A pair of ball bearings holds the drive screw of each platform leg in an aluminium cap. Something must keep their outer rings in place against the screw's thrust, which pushes them outward with up to 5 kN in every loaded cycle.

From the cap's open end, as datum, the outer ring's face lies 16 mm deep. The ring is 47 mm outside and may be touched down to 40 mm. The cap has an M56 × 1.5 thread from the end to 14 mm deep, with a run-out groove behind it. Through the middle passes a spacer, 26 mm wide, that turns with the screw. Nothing may stand out of the cap's end. The part must come out again for a change of bearings. Sixty a year.

The thread in the cap suggests a threaded ring. It needs no screws, and it presses evenly on the whole bearing ring. C45 tube, turned and blackened, keeps a clean thread over several bearing changes.

The ring is 12 mm long. Screwed down on the bearing, it ends 4 mm below the cap's end. After its chamfer about 9 mm of thread carry, and 5 kN over π × 55 × 9 / 2 mm² gives 6 MPa in the aluminium.

The bore is 40 mm. That touches the outer ring only where allowed and leaves 7 mm round the turning spacer.

Two 4 mm holes, 48 mm apart, take a pin spanner. They lie in the middle of the ring's 8 mm wall. Thread lock keeps the ring from working loose.

CAD program (build123d, mm):

```python
"""Bearing retainer. z = 0 is its outer face, 4 mm below the cap's end; z rises into the cap, and the face at z = 12 presses on the bearing."""

from build123d import *

LEAD_IN = 0.5
RETAINER_D = 56
RETAINER_T = 12
RETAINER_BORE = 40
RETAINER_HOLES = [(-24, 0), (24, 0)]


def corners(outside, inside=None):
    """The half section of a turned piece as (r, z). Both lists rise in z; a corner is (diameter, z) or (diameter, z, chamfer)."""
    ring = [*outside, *reversed(inside or [(0, outside[0][1]), (0, outside[-1][1])])]
    spots, points = [Vector(c[0] / 2, c[1]) for c in ring], []
    for k, (corner, spot) in enumerate(zip(ring, spots)):
        near = (spots[k - 1], spots[(k + 1) % len(ring)])
        points += [spot + (n - spot).normalized() * corner[2] for n in near] if len(corner) > 2 else [spot]
    return [(p.X, p.Y) for p in points]


def half_section(outside, inside=None):
    with BuildSketch(Plane.XZ) as sketch:
        Polygon(*corners(outside, inside), align=None)
    return sketch.sketch


RETAINER = ([(RETAINER_D, 0, 1), (RETAINER_D, RETAINER_T, 1)], [(RETAINER_BORE, 0, LEAD_IN), (RETAINER_BORE, RETAINER_T)])
SPANNER_HOLE = 4

with BuildPart() as ring:
    revolve(half_section(*RETAINER), Axis.Z)
    with Locations(*RETAINER_HOLES):
        Hole(SPANNER_HOLE / 2)

result = ring.part
```
